Our scrubber robot's dirty-water tank is polyethylene, with a flat floor under 8.6 kPa of vacuum. Stop that floor from being sucked up.

x runs back from the nose, y right of centre. Brace x 420 to 670, within 260 mm of the centre line. Beyond y ±215 another tank, its edge rounded to 8 mm, lies 4 mm below this floor; between, you have 30 mm (15 at x 540 to 580).

M5 inserts in the floor:
- yours: (445, -85), (545, -205), (545, -20), (645, 100), (545, 205), for 8 mm sleeves under 25 × 1.5 mm washers
- vacuum motor: (602.5, 173.6), (475, 100), (602.5, 26.4); these also place the brace
- stay cord: (470, 160)

Keep clear: motor gasket 110 mm at (560, 100), 50 mm pipe at (625, -95), 22 mm switch hole at (455, -170), 20 mm conduit slanting through at (464, 0).

Moulding scatter and warm water can shift spacings by 1%. Damp; 100 a year.

Over 250 × 510 mm the vacuum pulls with 0.1275 m² × 8,600 Pa = 1.1 kN, about 220 N on each of the five inserts.

S235 sheet of 3 mm, laser-cut, bent and powder-coated, does this without a tool. The thickness is set by the ends: over the other tank there are 4 mm, so 3 mm leaves 1 mm. The two long edges are bent down to 22 mm below the floor. Before the openings are cut, that makes the section about 28 times as stiff as the flat sheet. The flanges stop at y ±206, short of the other tank, and the flat ends run on to ±255.

The motor's screws place the brace, through 7.5 mm holes. The farthest insert is 305 mm away and can stray by 3.1 mm, so my five holes are 15 mm: 3.5 mm all round the sleeves. An M5 head would slip through them, so the washers hold the sheet, and they still lap it by 1.5 mm with a sleeve hard against its hole. At y ±205 they reach 2.5 mm over the other tank's rounded edge, which lies 6.2 mm below the floor there; the washers end at 4.5 mm. Openings of 116, 62, 34 and 40 mm clear gasket, pipe, switch and conduit.

The model, in CadQuery:

```python
"""Floor brace."""

import math
import cadquery as cq

SEAM, SEAM_GAP = 650, 4
FLOOR = SEAM + SEAM_GAP / 2  # of the upper tank
BEACON_SEAT = (308, 911, 31)  # x, z and slope in degrees
CONDUIT_D = 20
PIPE_D = 50
BRACE_HOLE = 15
VACUUM_HOLE = 7.5
VACUUM_AT = (560, 100)
VACUUM_PCD = 170
INLET_AT = (625, -95)
FULL_SWITCH_AT = (455, -170)
BRACE_X, BRACE_HALF, BRACE_FLANGE, BRACE_T = (420, 670), 255, (206, 22), 3
BRACE_SCREWS = [(445, -85), (545, -205), (545, -20), (645, 100), (545, 205)]
STAY_AT = (470, 160)
SWITCH_HOLE = 22


def polar(radius, count, first=0):
    return [(radius * math.cos(math.radians(first + k * 360 / count)), radius * math.sin(math.radians(first + k * 360 / count))) for k in range(count)]


VACUUM_SCREWS = [(VACUUM_AT[0] + x, VACUUM_AT[1] + y) for x, y in polar(VACUUM_PCD / 2, 3, 60)]
BEACON_CONDUIT_X = BEACON_SEAT[0] + (BEACON_SEAT[1] - FLOOR) * math.tan(math.radians(BEACON_SEAT[2]))
VACUUM_SEAL_D = 110

(front, back), (half, deep), low = BRACE_X, BRACE_FLANGE, FLOOR - BRACE_T
middle = (front + back) / 2

# Bent sheet with a flange down the front and the back
inside = (
    cq.Workplane("XY", origin=(middle, 0, FLOOR - deep))
    .box(back - front - 2 * BRACE_T, 2 * half, deep - BRACE_T, centered=(True, True, False))
    .edges("|Y and >Z")
    .fillet(BRACE_T)
)
channel = (
    cq.Workplane("XY", origin=(middle, 0, FLOOR - deep))
    .box(back - front, 2 * half, deep, centered=(True, True, False))
    .edges("|Y and >Z")
    .fillet(2 * BRACE_T)
    .cut(inside)
)

# Flat web, longer than the flanges
web = (
    cq.Workplane("XY", origin=(middle, 0, low))
    .rect(back - front - 4 * BRACE_T, 2 * BRACE_HALF)
    .extrude(BRACE_T)
    .edges("|Z")
    .fillet(10)
)

result = (
    channel.union(web)
    .copyWorkplane(cq.Workplane("XY", origin=(0, 0, FLOOR)))
    .pushPoints(BRACE_SCREWS)
    .hole(BRACE_HOLE)
    .pushPoints([*VACUUM_SCREWS, STAY_AT])
    .hole(VACUUM_HOLE)
    .pushPoints([VACUUM_AT])
    .hole(VACUUM_SEAL_D + 6)
    .pushPoints([INLET_AT])
    .hole(PIPE_D + 12)
    .pushPoints([FULL_SWITCH_AT])
    .hole(SWITCH_HOLE + 12)
    .pushPoints([(BEACON_CONDUIT_X, 0)])
    .hole(2 * CONDUIT_D)
)
```
